Under a slope mower, a rotating arm carries two free-swinging blades. Design the arm.

- It bolts up under a hub with a 36 mm spigot, 7 long, and four M8 threads on a 64 circle.
- The hub's end washer, 34 across, must pass through the arm's middle.
- The blades pivot below the arm at a radius of 200, opposite each other. Each hangs on an M12 bolt from below that screws into the arm and is locked by a nut on top.
- A thrust washer, 37 across, bears on the arm's underside at each pivot.
- Speed 3,000 rpm. Blade, bush, bolt, washer and nut together pull outward with 5.5 kN at each pivot.
- Stones, wet grass; it must be balanced as made.
- Tip circle of the blades: 550.
- 400 a year.

Balance comes from the outline: an S that is the same after half a turn, so a laser-cut plate needs no correction by design.

The plate is 8 mm S355, 444 long. Its thickness gives the M12 bolts a full 8 mm of thread before the lock nut. The rounded ends are 44 wide and carry the whole thrust washer.

The narrow part of each arm, near a radius of 145, is about 47 wide and lies 13 off the line of pull. With the arm's own weight it sees 9.0 kN and 104 N m: 24 + 35 = about 60 MPa. The blades hang below the plate, so their pull also bends it flatwise with about 40 N m, which adds about 80 MPa. The reserve is for stones.

The centre hole is 36.4, which locates on the spigot and lets the washer through. Four 9 mm holes take the M8 bolts.

The pivots are laser-cut as pilot holes, then drilled and tapped in a jig, so both radii agree. Powder coat finishes it, with the M12 threads plugged and the faces under the hub, bolt heads, thrust washers and lock nuts masked: coat there would creep and let the bolts go slack.

The part in CadQuery (millimetres):

```python
"""Blade carrier."""

import cadquery as cq

THICK_PLATE = 8
CLEAR = {3: 3.4, 4: 4.5, 5: 5.5, 6: 6.6, 8: 9}
SIDES = (1, -1)  # the outline's two halves, half a turn apart
HUB_PCD = 64
HUB_BOLTS = 4
PIVOT_R = 200
SPIGOT_D = 36
CARRIER_END_R = 22
CARRIER_EDGE = [(PIVOT_R, CARRIER_END_R), (110, 43), (0, 46), (-48, 37), (-90, 19), (-145, 10), (-PIVOT_R, CARRIER_END_R)]

pivot_hole = 12

outline = cq.Workplane("XY").moveTo(*CARRIER_EDGE[0])
for way in SIDES:
    edge = [(way * x, way * y) for x, y in CARRIER_EDGE]
    for k in (0, 2, 4):
        outline = outline.threePointArc(edge[k + 1], edge[k + 2])
    outline = outline.threePointArc((-way * (PIVOT_R + CARRIER_END_R), 0), (-way * PIVOT_R, -way * CARRIER_END_R))

carrier = (
    outline.close()
    .extrude(THICK_PLATE)
    .faces(">Z")
    .workplane(origin=(0, 0, THICK_PLATE))
    .hole(SPIGOT_D + 0.4)
    .faces(">Z")
    .workplane(origin=(0, 0, THICK_PLATE))
    .polarArray(HUB_PCD / 2, 0, 360, HUB_BOLTS)
    .hole(CLEAR[8])
    .faces(">Z")
    .workplane(origin=(0, 0, THICK_PLATE))
    .pushPoints([(way * PIVOT_R, 0) for way in SIDES])
    .hole(pivot_hole)
)

result = carrier
```
